- Job: one of two side pieces that hold the drive pulley at the end of a belt axis. The same piece must serve on either side.
- Datum: the pulley's axis, 33.3 above the axis's underside and 35 beyond the end of its 64 mm wide base.
- Shaft: 15 mm, in a 6002 bearing (32 x 9) whose inner face lies 14 from the centre plane.
- Pulley: flanges of 51 diameter, 25 wide over both; hub 28 long. The belt's lowest point is 25 below the axis.
- Base and end cap, 70 apart: through screws M5 at 27.5 from the centre plane and 17.3 below the axis; 4 mm dowels 11.7 above it.
- A cover lies 33.7 above the axis.
- Outside, a reducer may be fitted: 26 mm spigot, four M5 on a 70 circle.
- Belt load on the shaft: 1,500 N, half on each bearing.
- Quantity: 240 a year, in a paint booth.

The bearing seat, the dowels and the reducer's face have to agree with one another, so this is a milled part: 6061-T6, in two set-ups on a five-axis mill, which reaches the holes in both ends from the first. The body is 70 long, 67 high and 18 thick, and fills the space from the pulley's hub to the module's side.

The bearing sits in a 32 mm seat, 9 deep. The hole behind it is 26, which leaves a 3 mm shoulder and takes the reducer's spigot. At 750 N the seat is pressed with 750 / (32 x 9) = 2.6 MPa.

The long M5 hole runs 1.75 mm behind the seat's floor and 1.55 mm below the 26 mm hole. Dowel holes at both ends let the piece be turned round, so one part serves left and right. At the bottom a 4 mm floor reaches to 0.2 from the centre plane; two cheeks together close the housing under the belt.

CAD program (build123d, mm):

```python
"""Drive cheek."""

import math
from build123d import *

CLEAR = {3: 3.4, 4: 4.5, 5: 5.5, 6: 6.6, 8: 9, 10: 11}
BEARING = {6001: (12, 28, 8), 6002: (15, 32, 9), 6205: (25, 52, 15), 6804: (20, 32, 7)}
LEAD_IN = 0.5  # chamfer at bores, spigots and shaft ends
MODULE_W = 64
COVER_Z = 67
PORT_Y = 27.5
PORT_Z = 16
DOWEL_Z = 45
DOWEL_D = 4
DOWEL_L = 16
AXIS_H = 33.3  # height of the pulley's axis above the underside
CHEEK_L = 70
CHEEK_GAP = 14
CHEEK_FLOOR = 4
CHEEK_HOLE = 26
SERVO = {100: (40, 30, 46, 4, 8, 25), 200: (60, 50, 70, 5, 14, 30), 400: (60, 50, 70, 5, 14, 30), 750: (80, 70, 90, 6, 19, 35)}
RIGHT = (1, 0, 0)
BACK = (0, 1, 0)
UP = (0, 0, 1)
DOWN = (0, 0, -1)
ADD, CUT = Mode.ADD, Mode.SUBTRACT
ON_BASE = (Align.CENTER, Align.CENTER, Align.MIN)


def at(origin=(0, 0, 0), z=UP, x=None):
    """A place: its origin, and where its z and x axes point."""
    return Plane(origin, x_dir=x or (BACK if abs(z[0]) > 0.99 else RIGHT), z_dir=z).location


def level(points, z=0):
    return [(x, y, z) for x, y in points]


def ring_of(diameter, count=4, start=45):
    turns = [math.radians(start + 360 * k / count) for k in range(count)]
    return [(diameter / 2 * math.cos(t), diameter / 2 * math.sin(t)) for t in turns]


def block(x0, x1, y0, y1, z0, z1, mode=ADD):
    with Locations((x0, y0, z0)):
        Box(x1 - x0, y1 - y0, z1 - z0, align=Align.MIN, mode=mode)


def rod(d, length, points=((0, 0, 0),), way=UP, mode=ADD):
    with Locations(*(at(p, way) for p in points)):
        Cylinder(d / 2, length, align=ON_BASE, mode=mode)


def drill(d, depth, points, way=DOWN):
    rod(d, depth, points, way, CUT)


def cone(d0, d1, length, points, way, mode=CUT):
    with Locations(*(at(p, way) for p in points)):
        Cone(d0 / 2, d1 / 2, length, align=ON_BASE, mode=mode)


def blind(d, depth, points, way=DOWN):
    """A hole that ends in the drill's point."""
    drill(d, depth, points, way)
    cone(d, 0, 0.3 * d, [Vector(p) + Vector(way) * depth for p in points], way)


def seat(d, depth, point, way=DOWN):
    """A bore with a lead-in."""
    drill(d, depth, [point], way)
    cone(d + 2 * LEAD_IN, d, LEAD_IN, [point], way)


CHEEK_T = MODULE_W / 2 - CHEEK_GAP


def cheek_blank():
    """Half of a pulley housing, lying on its outer face, with the pulley's axis on z."""
    block(-CHEEK_L / 2, CHEEK_L / 2, -AXIS_H, COVER_Z - AXIS_H, 0, CHEEK_T)
    block(-CHEEK_L / 2, CHEEK_L / 2, -AXIS_H, CHEEK_FLOOR - AXIS_H, 0, MODULE_W / 2 - 0.2)
    z = MODULE_W / 2 - PORT_Y
    drill(CLEAR[5], CHEEK_L, [(-CHEEK_L / 2, PORT_Z - AXIS_H, z)], RIGHT)
    for s in (-1, 1):  # either end may lie against the base
        blind(DOWEL_D, DOWEL_L / 2 + 2, [(s * CHEEK_L / 2, DOWEL_Z - AXIS_H, z)], (-s, 0, 0))


_, outside, width = BEARING[6002]
with BuildPart() as cheek:
    cheek_blank()
    drill(CHEEK_HOLE, CHEEK_T, [(0, 0, CHEEK_T)])
    seat(outside, width, (0, 0, CHEEK_T))
    drill(5, CHEEK_T, level(ring_of(SERVO[400][2]), CHEEK_T))  # for a 60 mm reducer

result = cheek.part
```
